- Job: the catch disc of a robot joint's safety brake. It rides on the motor shaft, and a pin drops into its path when the power fails.
- Shaft: 22 mm across, up to 3,030 rpm either way. Its axis is the datum.
- Two friction washers, 32 mm outside and 22.1 mm inside, press on the disc's faces with 200 N. The disc must slip between them at 1.6 N·m.
- Pin: hardened, 5 mm across, parallel to the shaft and 28 mm from it. It needs 4.2 ms to drop, and its tip goes 2 mm below the disc's upper face.
- The shaft must be caught within half a turn, sooner if possible.
- Fixed parts begin 30.8 mm from the axis.
- Dry, inside a closed housing.
- 15,000 a year.

The number of lobes settles the shape. With three lobes 8 mm wide, the pin has 93° of free gap, which passes in 5.1 ms at full speed. Four would leave 3.5 ms, less than the pin needs. Two would let the shaft run on further before the catch.

At slip the pin pushes with 1.6 / 0.028 = 57 N. The flanks are parallel where they meet it, so they don't cam it outward. A 6 mm radius leads each lobe into the hub; even on the bare 8 × 2 mm section, 3 mm from the pin, bending is only 8 MPa. That is the steady push, though. A catch at full speed also stops the disc itself, whose 0.30 J must go into about 0.1 mm of give in lobe, pin and guide: 2 × 0.30 / 0.0001 = 6,000 N, or 840 MPa on the same section, which C45 tempered to 45 HRC bears. This blow sets the lobes' width. At 3.6 mm they would carry the steady push, but even the lighter disc's 0.22 J would give 4,400 N and 3,060 MPa, far more than hardened C45 bears.

The pin's guide gets the 6,000 N too. They act 6.2 mm from its two soft 3 mm dowels, which stand 6.4 mm apart: 6,500 N on each, or 920 MPa in shear, about twice what they bear. So the guide's designer is asked for two 5 mm dowels 28 mm apart, in a wider foot that comes no nearer the axis. Each then takes 3,000 N of the push and, square to it, 6,000 × 6.2 / 28 = 1,330 N of the twist: 3,300 N together, or 170 MPa, which soft dowels bear. Until the guide is held so, the joint must not run at full speed.
 The hub stays wider than the washers all round, and the 22.2 mm bore lets the star slip on the shaft.

It is a flat 2 mm part, so a compound die blanks outline and bore together in C45. Hardening and tempering to 45 HRC then give the lobes their strength, and protect the flanks from the pin and the faces from wear. The lobes end 30 mm out; their rounded corners sweep 30.2 mm, 0.6 mm short of the fixed parts.

The part in CadQuery (millimetres):

```python
"""Large brake star."""

from math import atan2, cos, degrees, hypot, radians, sin
import cadquery as cq

STAR_T = 2
STAR_LOBES = 3
STAR_REACH = 2  # of a lobe past the pin's centre


class Large:
    """Base, shoulder and elbow: size 25 gear, 76 mm motor."""
    shaft_end_r = 11
    shim_r, brake_r = 16, 28


def polar(r, angle):
    return (r * cos(radians(angle)), r * sin(radians(angle)))


def star_corners(s):
    """A lobe's flanks are parallel where they meet the pin, so that they don't cam it outward."""
    half = [(s.brake_r + STAR_REACH, 4, 0.8), (s.brake_r - 3, 4, 6)]  # 8 wide, for the blow of a catch at full speed
    lobe = [*((x, -y, r) for x, y, r in half[::-1]), *half, (*polar(s.shim_r + 2, 180 / STAR_LOBES), s.shim_r)]
    return [
        (*polar(hypot(x, y), degrees(atan2(y, x)) + 360 * k / STAR_LOBES), r)
        for k in range(STAR_LOBES)
        for x, y, r in lobe
    ]


s = Large
corners = star_corners(s)

piece = cq.Workplane("XY").polyline([(x, y) for x, y, r in corners]).close().extrude(STAR_T)
for x, y, r in corners:
    piece = piece.edges("|Z").edges(cq.selectors.NearestToPointSelector((x, y, STAR_T / 2))).fillet(r)

result = piece.cut(cq.Workplane("XY").circle(s.shaft_end_r + 0.1).extrude(STAR_T))
```
